This part joins an electric motor to a worm gearbox and holds the worm's front bearing. All z are along the worm axis toward the motor, from the output axis.

- Motor, IEC 90 B5: face at z 102, spigot 130 x 3.5, flange Ø200, four M10 on Ø165 at 45°. It weighs 150 N, centred 130 beyond the face.
- Housing: seat at z 71, bore Ø74 H7 x 3.5 deep; four 6.6 holes, 22 above and 18 below the axis, 40.5 to each side. Nuts can be reached behind that wall.
- Bearing: cup Ø68 x 14.5, outer face at z 86.5. Its cage needs Ø60 x 4 free behind the cup.
- Worm: journal Ø40 up to z 101.5, sealed by a 40 x 52 x 5 lip seal.
- Thrust on the cup: 2.6 kN toward the motor.
- Oil stands 14 below the axis and must reach neither the motor nor the outside.
- 10,000 are made a year.

Bearing seat, housing spigot and motor recess share one axis, so they are turned on a single die casting in aluminium A380.

The cup stands on twelve ribs instead of a solid shoulder. That leaves cored room between them, and six ways in the seat let oil pass the bearing. The cup's corner radius of 1 keeps its face off their outer ends, so the ribs offer about 106 mm² and thrust presses on them with 25 MPa.

The recess is 4 deep for the 3.5 spigot. Studs screw into blind M6 holes from the housing side, which leaves the recess clear and gives oil no way through. Four long ears hold these threads, 14 deep.

The rim is 11.5 thick at the bolt bosses. Between them it is cored from behind to 6, with eight ribs. An O-ring groove in the face toward the housing is 1.15 deep for a cord of 1.5, a squeeze of 23%, and the faces still meet metal to metal.

CAD program (build123d, mm):

```python
"""Motor flange: x up, z along the worm axis from the output axis toward the motor."""

from math import cos, radians, sin, tan
from build123d import *

BEARING, REAR_BEARING = (40, 68, 19, 14.5), (25, 47, 15, 11.5)
CAGE_R = 30
CAGE_ROOM = 4
SEAL = (40, 62, 7)
INPUT_SEAL = (40, 52, 5)
SEAT_R, REAR_SEAT_R, SEAL_R, INPUT_SEAL_R = (part[1] / 2 for part in (BEARING, REAR_BEARING, SEAL, INPUT_SEAL))  # H7 for bearings, H8 for seals
SPIGOT_PLAY = 0.02
STOCK = 0.5
DRAFT = 2
CORE_DRAFT = 1
RIM_WEB = 6.5
FRONT, REGISTER_R, REGISTER_FLOOR, NECK_R = 71, 37, 67.5, 41  # seat of the motor flange
STUD_ROWS = (22, -18)
STUD_ACROSS = 40.5
MOTOR_FACE, MOTOR_R, MOTOR_THICK, MOTOR_RECESS_R, MOTOR_RECESS = 102, 100, 11.5, 65, 4
MOTOR_CIRCLE_R, MOTOR_HOLE = 82.5, 11.5
LIP_R, NECK_FLOOR, SEAL_FLOOR, WEB, EAR_R, NECK_TAP, NECK_DRILL = 20.5, 95, 96, 4.5, 5.5, 14, 19
NECK_GROOVE_R = 39.5
NECK_GROOVE_WIDE = 2
NECK_GROOVE_DEEP = 1.15
NECK_SHOULDER = REGISTER_FLOOR + BEARING[2]
SEAL_MOUTH = NECK_SHOULDER + CAGE_ROOM


def slope(length, angle=CORE_DRAFT):
    return length * tan(radians(angle))


def polar(r, angle):
    return r * cos(radians(angle)), r * sin(radians(angle))


def hole_circle(r, count):
    """Evenly spaced places that straddle the centre lines."""
    return [polar(r, (k + 0.5) * 360 / count) for k in range(count)]


STUDS = [(up, side * STUD_ACROSS) for side in (1, -1) for up in STUD_ROWS]


def section(corners, plane=Plane.XY):
    """A face through corners (u, v) or (u, v, radius)."""
    with BuildSketch(plane) as sketch:
        Polygon(*[c[:2] for c in corners], align=None)
        for u, v, radius in (c for c in corners if len(c) == 3):
            fillet(sketch.vertices().sort_by_distance((u, v, 0))[0], radius)
    return sketch.sketch.face()


def both_sides(corners):
    return corners + [(-u, *rest) for u, *rest in reversed(corners)]


def both_ends(corners):
    return corners + [(r, -z, *rest) for r, z, *rest in reversed(corners)]


def turned(corners, mode=Mode.ADD, on=Plane.XY, at=((0, 0),), arc=360):
    """Revolves corners (r, z) about the normal of a plane, at each of the places on it."""
    solid = Solid.revolve(section(corners, Plane.XZ), arc, Axis.Z)
    with Locations(on), Locations(*at):
        add(solid, mode=mode)


def cone(r, start, end, draft, mode=Mode.ADD, **where):
    """A round boss or core that narrows from its start to its end."""
    turned([(0, start), (r, start), (r - slope(abs(end - start), draft), end), (0, end)], mode, **where)


def drafted(face, high, angle, mode=Mode.ADD):
    """Extrudes a face along its normal with draft; a negative angle widens it."""
    plane = Plane(face)
    prism = Solid.extrude(face, plane.z_dir * high)
    add(prism.draft(prism.faces().filter_by(plane, reverse=True), plane, angle if high > 0 else -angle), mode=mode)


def tapped(plane, places, d, pitch, tap, drill, point=20):
    """Tapped holes into a face, with their core holes."""
    core = round(d - pitch, 1) / 2
    turned([(0, 0), (d / 2, 0), (d / 2, -tap), (core, -tap), (core, -drill), (0, -drill - slope(core, point))], Mode.SUBTRACT, plane, places)


def core_rim(inner_r, outer_r, back, floor):
    """A groove with eight ribs in the back of a flange."""
    with BuildPart() as pockets:
        turned([(inner_r, back), (outer_r, back), (outer_r - 0.5, floor, 1.5), (inner_r + 0.5, floor, 1.5)])
        rib = section(both_sides([(1.4, back - 1), (2, floor + 1)]), Plane.YZ)
        for k in range(8):
            extrude(rib.rotate(Axis.Z, 45 * k), outer_r + 1, mode=Mode.SUBTRACT)
    add(pockets.part, mode=Mode.SUBTRACT)


def bolt_bosses(circle_r, hole, back, face):
    cone(hole / 2 + 3.5, back, face - 2, -3, at=hole_circle(circle_r, 4))
    cone(hole / 2 - 0.3, back, face, 2.5, Mode.SUBTRACT, at=hole_circle(circle_r, 4))


def motor_flange_casting():
    face, back, floor, foot = MOTOR_FACE + STOCK, MOTOR_FACE - MOTOR_THICK, MOTOR_FACE - MOTOR_RECESS + STOCK, FRONT - STOCK
    web = floor - WEB
    with BuildPart() as casting:
        turned([(SEAT_R - 0.3, REGISTER_FLOOR), (REGISTER_R + 0.4, REGISTER_FLOOR), (REGISTER_R + 0.6, foot), (NECK_R, foot), (NECK_R + 0.4, web, 1),
                (MOTOR_RECESS_R - 5, web), (MOTOR_RECESS_R - 2, back), (MOTOR_R + 0.3, back), (MOTOR_R + 0.7, face), (MOTOR_RECESS_R - 0.3, face),
                (MOTOR_RECESS_R - 0.7, floor, 0.8), (LIP_R - 0.7, floor), (LIP_R - 0.4, SEAL_FLOOR - STOCK), (INPUT_SEAL_R - 0.7, SEAL_FLOOR - STOCK, 0.8),
                (INPUT_SEAL_R - 0.3, SEAL_MOUTH), (INPUT_SEAL_R + 3, SEAL_MOUTH), (INPUT_SEAL_R + 3.4, NECK_FLOOR, 1), (SEAT_R - 0.9, NECK_FLOOR, 1)])
        with BuildSketch(Plane.XY.offset(NECK_FLOOR + 1)):  # ribs that back the bearing
            with PolarLocations(SEAT_R - 2, 12, 15):
                Rectangle(8, 4)
        extrude(amount=NECK_SHOULDER - STOCK - NECK_FLOOR - 1, taper=DRAFT)
        cone(CAGE_R + 0.4, NECK_SHOULDER - 1, SEAL_MOUTH, 3, Mode.SUBTRACT)
        core_rim(MOTOR_RECESS_R + 4, MOTOR_R - 4, back, face - RIM_WEB)
        bolt_bosses(MOTOR_CIRCLE_R, MOTOR_HOLE, back, face)
        for x, y in STUDS:
            ear = Plane((x, y, 0), x_dir=(x, y, 0))
            drafted(section(both_ends([(-8, EAR_R), (EAR_R, EAR_R, EAR_R - 0.5)]), ear.offset(foot)), web + 1 - foot, -1.2)
            cone(2.4, foot, web - 1, 1.5, Mode.SUBTRACT, on=ear)
        cone(2.5, REGISTER_FLOOR, NECK_FLOOR + STOCK, 1.5, Mode.SUBTRACT, at=[polar(SEAT_R - 0.8, 60 * k) for k in range(6)])  # oil ways past the bearing
    return casting.part


casting, spigot, end, floor = motor_flange_casting(), REGISTER_R - SPIGOT_PLAY, REGISTER_FLOOR + STOCK, MOTOR_FACE - MOTOR_RECESS
with BuildPart() as flange:
    add(casting)
    turned([(SEAT_R + 0.5, end), (spigot - 0.5, end), (spigot, end + 0.5), (spigot, FRONT), (MOTOR_R, FRONT), (MOTOR_R, MOTOR_FACE - 0.5),
            (MOTOR_R - 0.5, MOTOR_FACE), (MOTOR_RECESS_R, MOTOR_FACE), (MOTOR_RECESS_R, floor), (LIP_R, floor), (LIP_R, SEAL_FLOOR), (INPUT_SEAL_R, SEAL_FLOOR),
            (INPUT_SEAL_R, SEAL_MOUTH + 1), (INPUT_SEAL_R + 2.5, NECK_SHOULDER), (SEAT_R, NECK_SHOULDER), (SEAT_R, end + 0.5)], Mode.INTERSECT)
    with Locations(hole_circle(MOTOR_CIRCLE_R, 4)):
        Hole(MOTOR_HOLE / 2)
    tapped(Plane((0, 0, FRONT), x_dir=(1, 0, 0), z_dir=(0, 0, -1)), STUDS, 6, 1, NECK_TAP, NECK_DRILL)
    with BuildSketch(Plane.XY.offset(FRONT)):  # O-ring groove
        Circle(NECK_GROOVE_R)
        Circle(NECK_GROOVE_R - NECK_GROOVE_WIDE, mode=Mode.SUBTRACT)
    extrude(amount=NECK_GROOVE_DEEP, mode=Mode.SUBTRACT)

result = flange.part
```
